- Joins a cabinet's floor panel to its thin back and ties the two sides together at the rear.
- Datum: the floor's upper rear edge, at its centre.
- Floor: 15 thick, with connectors at x = ±112 and ±336 and dowels at x = ±272, 7.5 down.
- Sides: 868 apart. Each has a bolt 7.5 behind the floor's edge and 24.5 down, and a dowel 12.5 behind and 8 up.
- Back: 3 thick, its front face 10.75 behind the floor's edge. Its lower edge is 22 up and must be held both ways.
- Two clips press on the back from behind. Their screws are at x = ±192, 12 up.
- The rear posts end 25 behind the floor's edge. Wet ground lies 102 down; keep 50 clear.
- Carries 118 N, spread; the floor is propped in the middle.
- Yearly need: 10,000.

The back has to be caught above the floor and the end cams have to be reached below it, so this rail stands both sides of the floor panel. It is 62 high: 26 above the floor's surface and 36 below.

A groove 3.5 wide and 4 deep runs the full length of the top edge. The 3 mm back drops in with 0.5 to spare, and 10.75 of wood remains on each side. Being straight through, the groove is cut in one pass.

The 25 thickness fills the space to the posts' rear faces. MDF, ripped, grooved, bored and painted, suits a part with one section.

The front face takes the floor's four bolts and two dowels in holes 12 deep. Each end has a cam bore opening forwards under the floor, and a dowel hole. Two 2 mm pilots at the rear start the clips' screws.

The part in OpenSCAD (millimetres):

```openscad
// Lower back rail. The origin is the rail's middle, 12.5 behind the floor's upper rear edge and 5 below it; -Y is the front.

$fn = 96;

BOARD = 15;
THICK = 25;
INSIDE = 868; // between the posts
RAIL_H = 36;
LOW_BACK_H = 62; // back rail
BACK_IN = 4;
GROOVE_W = 3.5;
CAM_D = 15;
CAM_DEEP = 12;
CAM_B = 24;
BOLT_HOLE = 5; // its bolt's thread in one board
BOLT_BORE = 8; // and its shank in the next
DOWEL_D = 6;
FACE_DEEP = 12;
EDGE_DEEP = 19;
RETAINER_IN = 14;
PILOT = 2; // for a wood screw of diameter 3
WALL = INSIDE / 2;
LOW_Z = -LOW_BACK_H / 2;
FLOOR_MID = LOW_Z + RAIL_H - BOARD / 2;
CAM_Z = LOW_Z + 11.5;
DOWEL_Z = LOW_Z + 44;
eps = 0.01;

module front_hole(x, z, d, deep) {
    translate([x, -THICK / 2 - eps, z])
        rotate([-90, 0, 0])
            cylinder(d = d, h = deep + eps);
}

module rear_hole(x, z, d, deep) {
    translate([x, THICK / 2 + eps, z])
        rotate([90, 0, 0])
            cylinder(d = d, h = deep + eps);
}

// The same hole in both ends
module end_holes(y, z, d, deep) {
    for (side = [0, 1])
        mirror([side, 0, 0])
            translate([WALL - deep, y, z])
                rotate([0, 90, 0])
                    cylinder(d = d, h = deep + eps);
}

difference() {
    cube([INSIDE, THICK, LOW_BACK_H], center = true);

    // the back stands in this groove
    translate([0, 0, LOW_BACK_H / 2])
        cube([INSIDE + 2 * eps, GROOVE_W, 2 * BACK_IN], center = true);

    // The face side of the joint with the floor
    for (x = [-336, -112, 112, 336])
        front_hole(x, FLOOR_MID, BOLT_HOLE, FACE_DEEP);
    for (x = [-272, 272])
        front_hole(x, FLOOR_MID, DOWEL_D, FACE_DEEP);

    // The edge side of the joints with the posts
    for (x = [CAM_B - WALL, WALL - CAM_B])
        front_hole(x, CAM_Z, CAM_D, CAM_DEEP);
    end_holes((BOARD - THICK) / 2, CAM_Z, BOLT_BORE, CAM_B);
    end_holes(0, DOWEL_Z, DOWEL_D, EDGE_DEEP);

    // Pilot holes for the back's retainers
    for (x = [-192, 192])
        rear_hole(x, LOW_BACK_H / 2 - RETAINER_IN, PILOT, FACE_DEEP);
}
```
